A crank at a robot's shoulder moves the upper arm through this link, which pulls up to 89 kN. With the crank pin as datum, x along the link and y to the rear: the crank end enters a 66 mm fork slot on a 40 mm pin, with a 40 × 68 × 38 mm double-row roller bearing; the other end, at x = 1,280, straddles the arm's eye, 60 mm wide and 61 mm in radius, with a 50 mm pin seat on each side, out to ±75 mm. At full stretch the shoulder housing, 205 mm in radius, has its centre at x = 376, y = −137. Just past full stretch a polyurethane buffer on the lower arm, 70 mm square, must land on the link at x = 425, y = 98, to stop the arms. Two spring cylinders pull with 4 kN each on 32 mm spigots at (640, 168), one against each side at ±75 mm. An M12 screw holds each spigot, and four M6 screws on a 70 mm circle hold the flange of the upper pin to the fork's left side. 600 links a year are needed.

A straight bar between the pins would run through the shoulder housing, so the link bows to the rear. Its front edge is about 85 mm behind the pin line where the housing passes, which leaves some 15 mm of air.

The bow has a price: the pull acts about 168 mm from the section's centre, a moment of 15 kN m. The section is a channel, 146 mm wide and 112 deep with 18 mm walls, open to the front. Its front edges see about 165 MPa at the peak. Ductile iron yields near 250 MPa; ordinary grey iron would be close to breaking.

The open front lets the core stand freely in the sand mould. Two cross ribs tie the walls, one of them behind the cylinders' spigots. The other, at x = 425, is what the buffer lands on.

The lower eye is 60 mm wide and takes the double-row bearing against a shoulder, with a circlip. Its two rows keep the bowed link from rolling sideways. The upper fork has a 66 mm slot.

The model, in CadQuery:

```python
"""Parallel link."""

import math
import cadquery as cq

LOWER_ARM = 1280
DRAFT = 1.5
LEAD_IN = 1
N7 = 0.03
PITCH = {6: 1, 12: 1.75}
# bore, outer, width
LINK_BEARING, LINK_CLIP = (40, 68, 38), (61, 71, 2.5)  # two rows of straight rollers keep the bowed link from rolling


def section(x, y0, y1, z0, z1, n, slope):
    """The outline across X at x: y0 to y1 wide at height 0, z0 to z1 high; n 2 is an ellipse, 6 nearly square."""
    y, half, edges = (y0 + y1) / 2, (y1 - y0) / 2, []
    for high in (z1, z0):
        lean = min(slope * abs(high), 0.6 * half)
        turns = [k * math.pi / 400 for k in range(401)]
        rise = [abs(math.sin(t)) ** (2 / n) if 0 < k < 400 else 0 for k, t in enumerate(turns)]
        fine = [
            cq.Vector(x, y + (half - lean * r) * math.copysign(abs(math.cos(t)) ** (2 / n), math.cos(t)), high * r)
            for t, r in zip(turns, rise)
        ]
        run = [0]
        for a, b in zip(fine, fine[1:]):
            run.append(run[-1] + (b - a).Length)
        points = [fine[0]]
        for k in range(1, 12):
            s = run[-1] * k / 12
            i = sum(r <= s for r in run) - 1
            points.append(fine[i] + (fine[i + 1] - fine[i]) * ((s - run[i]) / (run[i + 1] - run[i])))
        points.append(fine[-1])
        ways = [cq.Vector(0, -lean, way * high).normalized() * (run[-1] / 12) for way in (1, -1)]
        edges.append(cq.Edge.makeSpline(points, tangents=ways, parameters=list(range(13)), scale=False))
    return cq.Wire.assembleEdges(edges)


def even(rows):
    """Rows at even steps, on curves that pass through the given ones and never overshoot them."""
    steps = [math.hypot(b[0] - a[0], max(abs(v - u) for u, v in zip(a[1:5], b[1:5]))) for a, b in zip(rows, rows[1:])]
    rates = [[(v - u) / h for u, v in zip(a, b)] for a, b, h in zip(rows, rows[1:], steps)]
    slopes = [rates[0], *([2 * p * q / (p + q) if p * q > 0 else 0 for p, q in zip(a, b)] for a, b in zip(rates, rates[1:])), rates[-1]]
    out, count = [], min(round(sum(steps) / 28), 40)
    for i in range(count):
        s, k = i * sum(steps) / (count - 1), 0
        while k < len(steps) - 1 and s > steps[k]:
            s, k = s - steps[k], k + 1
        t, h = s / steps[k], steps[k]
        out.append([(1 + 2 * t) * (1 - t) ** 2 * a + t * (1 - t) ** 2 * h * p + t * t * (3 - 2 * t) * b + t * t * (t - 1) * h * q
                    for a, b, p, q in zip(rows[k], rows[k + 1], slopes[k], slopes[k + 1])])
    return out


def body(rows, wall=0):
    """A smooth drafted solid along X through rows (x, y0, y1, z0, z1, n), parted at z = 0. With wall: the room inside."""
    rows = even(rows)
    near = [(rows[max(k - 1, 0)], rows[min(k + 1, len(rows) - 1)]) for k in range(len(rows))]
    steep = [[math.hypot(1, (b[i] - a[i]) / (b[0] - a[0])) for i in range(5)] for a, b in near]
    rows = [(r[0], *(r[i] + wall * s[i] * (1 if i % 2 else -1) for i in range(1, 5)), r[5]) for r, s in zip(rows, steep)]
    sections = [section(*r, math.tan(math.radians(DRAFT)) * min(max(s[1:3]), 4)) for r, s in zip(rows, steep)]
    return cq.Workplane(obj=cq.Solid.makeLoft(sections))


def slab(outline, high, edge=0):
    """A cast plate, high to each side of the parting at z = 0, drafted away from it, its rims rounded."""
    half = outline.extrude(high, taper=DRAFT)
    if edge:
        half = half.faces(">Z").edges().fillet(edge)
    return half.mirror("XY", union=True)


def turned(at, profile):
    """A tool turned about the upright axis through at; the profile is given by (diameter, z)."""
    return (
        cq.Workplane("XZ", origin=(*at, 0))
        .polyline([(d / 2, z) for d, z in profile])
        .close()
        .revolve(360, (0, 0, 0), (0, 1, 0))
    )


ELBOW = (LOWER_ARM, 0)
FORK = 75
FORK_SLOT = 33
EYE = 30
FORK_BORE = 50
STUD_SPIGOT = (32, 16)

LINK_ROWS = [  # along, front, rear, left, right, fullness
    (0, -42, 46, -26, 26, 5), (80, -12, 76, -27, 27, 5), (150, 14, 106, -30, 30, 5), (270, 60, 155, -70, 70, 7), (420, 90, 193, -73, 73, 8),
    (640, 96, 208, -73, 73, 8), (860, 70, 180, -73, 73, 8), (1080, 20, 124, -73, 73, 8), (LOWER_ARM, -44, 48, -70, 70, 7)]
LINK_STUD, EYE_R, LINK_WALL, LINK_RIBS = (640, 168), 55, 18, [(425, 36), (640, 36)]
LINK_BOSSES = [(740, 144), (890, 118), (1040, 82)]

# outside, as cast
bosses = (
    cq.Workplane("XY")
    .pushPoints(LINK_BOSSES)
    .circle(15)
    .extrude(FORK + 3, taper=DRAFT)
    .faces(">Z")
    .edges()
    .fillet(2)
    .mirror("XY")
)
link = (
    body(LINK_ROWS)
    .union(slab(cq.Workplane("XY").circle(EYE_R), EYE + 3, 5))
    .union(slab(cq.Workplane("XY", origin=(*ELBOW, 0)).circle(EYE_R - 2), FORK + 3, 5))
    .union(slab(cq.Workplane("XY", origin=(*LINK_STUD, 0)).circle(34), FORK + 3, 4))
    .union(bosses)
)

# core: the room inside, open to the front, with its ribs and the fork's slot
rows = [(165, 14, 107, -33, 33), (280, 50, 148, -69, 69), *LINK_ROWS[4:8], (1190, -14, 84, -72, 72)]
core = body([(x, front - 120, rear, left, right, 8) for x, front, rear, left, right, *_ in rows], wall=LINK_WALL)
for (x, thick), row in zip(LINK_RIBS, LINK_ROWS[4:]):
    y0, y1 = row[1] + 8 + thick / 2, row[2]
    rib = cq.Workplane("XY", origin=(x, (y0 + y1) / 2, 0)).slot2D(y1 - y0 + thick, thick, 90)
    core = core.cut(slab(rib, FORK))
fork_slot = (
    cq.Workplane("XY")
    .polyline([(1110, -110), (1380, -110), (1380, 130), (1230, 130), (1110, 40)])
    .close()
    .offset2D(16)
)
core = core.union(slab(fork_slot, FORK_SLOT, 4))
link = link.cut(core)

# eye faces and the bearing's seat, with a DIN 472 groove
_, outer, width = LINK_BEARING
_, clip_outer, clip_width = LINK_CLIP
seat = outer - N7
link = link.cut(turned((0, 0), [
    (0, EYE + 6), (116, EYE + 6), (116, EYE),
    (seat + 2 * LEAD_IN, EYE), (seat, EYE - LEAD_IN),
    (seat, width / 2 + clip_width + 0.1), (clip_outer, width / 2 + clip_width + 0.1),
    (clip_outer, width / 2), (seat, width / 2),
    (seat, -width / 2), (outer - 10, -width / 2), (outer - 10, -EYE),
    (116, -EYE), (116, -EYE - 6), (0, -EYE - 6),
]))

# fork faces and pin bores
fork_tool = turned(ELBOW, [
    (0, FORK + 8), (104, FORK + 8), (104, FORK),
    (FORK_BORE + 2 * LEAD_IN, FORK), (FORK_BORE, FORK - LEAD_IN),
    (FORK_BORE, FORK_SLOT - 2), (0, FORK_SLOT - 2),
])
link = link.cut(fork_tool).cut(fork_tool.mirror("XY"))

# pin screws
for d, depth in ((6, 15), (6 - PITCH[6], 15 + 3 * PITCH[6])):
    link = link.cut(
        cq.Workplane("XY", origin=(*ELBOW, -FORK)).polarArray(35, 45, 360, 4).circle(d / 2).extrude(depth)
    )

# stud faces, seats and screws
spigot, deep = STUD_SPIGOT
floor = FORK - deep
stud_tool = turned(LINK_STUD, [
    (0, FORK + 8), (72, FORK + 8), (72, FORK),
    (spigot + 2 * LEAD_IN, FORK), (spigot, FORK - LEAD_IN), (spigot, floor),
    (12, floor), (12, floor - 20),
    (12 - PITCH[12], floor - 20), (12 - PITCH[12], floor - 20 - 3 * PITCH[12]),
    (0, floor - 20 - 3 * PITCH[12]),
])
link = link.cut(stud_tool).cut(stud_tool.mirror("XY"))

result = link
```
